Four signalling contacts in a circuit breaker have to follow its main shaft. A cam on that shaft pushes the plunger of a bought switch block.

- The shaft is of steel, 25 mm in diameter, and turns 58.5° from open to closed in about 30 ms. Its underside moves rearward as the breaker closes.
- The plunger is 8 mm across with a flat end. It stands straight below the shaft's axis and moves vertically.
- Breaker open: the plunger's end is 20.5 mm below the axis. Breaker closed: it must be pushed down 2.5 mm; its limit is 3 mm.
- Small errors in the shaft's closed position must not change the switch's state.
- A steel wall stands 20 mm behind the axis, and the switch body begins 28 mm below it.
- The cam must never slip on the shaft.
- 4000 a year.

The plunger needs only 2.5 mm of smooth travel, so an eccentric disc does the job. The outline is two arcs of 18 mm radius, one round the shaft and one 5 mm off centre, joined by straight flanks.

With the breaker open, the offset points forward and down, 60° short of vertical, and adds 5 × sin 30° = 2.5 mm. Closed, it points down within 1.5° of vertical and adds practically the full 5 mm. The plunger's end thus goes from 20.5 to 23 mm below the axis. At the bottom of the curve an error of 3° in the shaft moves the plunger by less than 0.02 mm.

The 18 mm radius passes the wall behind with 2 mm to spare, since the offset only swings between front and bottom. It also leaves 5.4 mm of steel round the 25.1 mm bore.

The cam is laser cut from 5 mm S355, which welds well, and is welded to the shaft so that it cannot slip. Both are zinc plated afterwards.

CAD program (CadQuery, mm):

```python
"""Switch cam, drawn round the shaft's axis (X) with its offset along +Y.
On the shaft of the open breaker the offset points forward and 30 degrees down."""

import cadquery as cq

MAIN_D = 25
HUB_R = 18
HUB_BORE = MAIN_D + 0.1
CRANK_T = 5
AUX_THROW = 5

result = (
    cq.Workplane("YZ")
    .moveTo(AUX_THROW / 2, 0)
    .slot2D(AUX_THROW + 2 * HUB_R, 2 * HUB_R)
    .moveTo(0, 0)
    .circle(HUB_BORE / 2)
    .extrude(CRANK_T / 2, both=True)
)
```
